The floor of a robot's control cabinet. Walls and pedestal are welded on top of it, and it is screwed to the base below. x runs forward from the arm's axis.

- Cabinet walls, outside: x = −1,050 to 365 mm, y = ±192.
- Pedestal that carries the arm: x = −150 to 135, same width. It brings a tilting moment of 1,150 N m.
- Base threads: M8 at x = −1,020, −600, −130, −10, 110 and 340, y = ±207, for socket screws with 13 mm heads, tightened from above.
- The base's top plate is 480 mm wide and runs from x = −1,090 to 692. It has large openings under the cabinet.
- A sealing grommet for a 40 mm hole sits at x = −240, y = 0.
- The cabinet must reach IP54.
- Yearly need: 150.

IP54 asks for a closed floor, because the base below is open. The plate therefore has only one hole inside the walls, 40 mm in diameter for the grommet. All twelve screws stand outside, where they need no seals. The plate reaches 30 mm beyond the side walls, so a 13 mm head clears the wall by 8.5 mm and the hole keeps material around it.

Thickness follows from the pedestal. Its 1,150 N m pulls on the three nearest screws of one row with 1,150 / 0.414 / 3 = 930 N each, 15 mm from the wall. Over a strip 60 mm wide, 6 mm of S235 sees about 39 MPa. Sheet of 2 mm would see about 350 MPa and yield.

The result is a flat plate of 1,471 x 444 mm, laser cut with its 9 mm screw holes, with 10 mm corners.

CAD program (CadQuery, mm):

```python
"""Plinth."""

import cadquery as cq

CLEAR = {3: 3.4, 4: 4.5, 5: 5.5, 6: 6.6, 8: 9, 10: 11, 12: 13.5, 16: 17.5}
PLINTH = dict(t=6, margin=28, bolt=8, bolt_y=207, bolt_xs=(-1020, -600, -130, -10, 110, 340), way=(-240, 0), way_d=40)
HALF_WIDTH = 192
REAR = -1050
FRONT = 365


def plinth_bolts():
    return [(x, side * PLINTH["bolt_y"]) for x in PLINTH["bolt_xs"] for side in (-1, 1)]


def make_plinth():
    return (
        cq.Workplane("XY")
        .moveTo((REAR + FRONT) / 2, 0)
        .rect(FRONT - REAR + 2 * PLINTH["margin"], 2 * (HALF_WIDTH + PLINTH["margin"] + 2))
        .extrude(-PLINTH["t"])
        .edges("|Z")
        .fillet(10)
        .pushPoints(plinth_bolts())
        .hole(CLEAR[PLINTH["bolt"]])
        .pushPoints([PLINTH["way"]])
        .hole(PLINTH["way_d"])
    )


result = make_plinth()
```
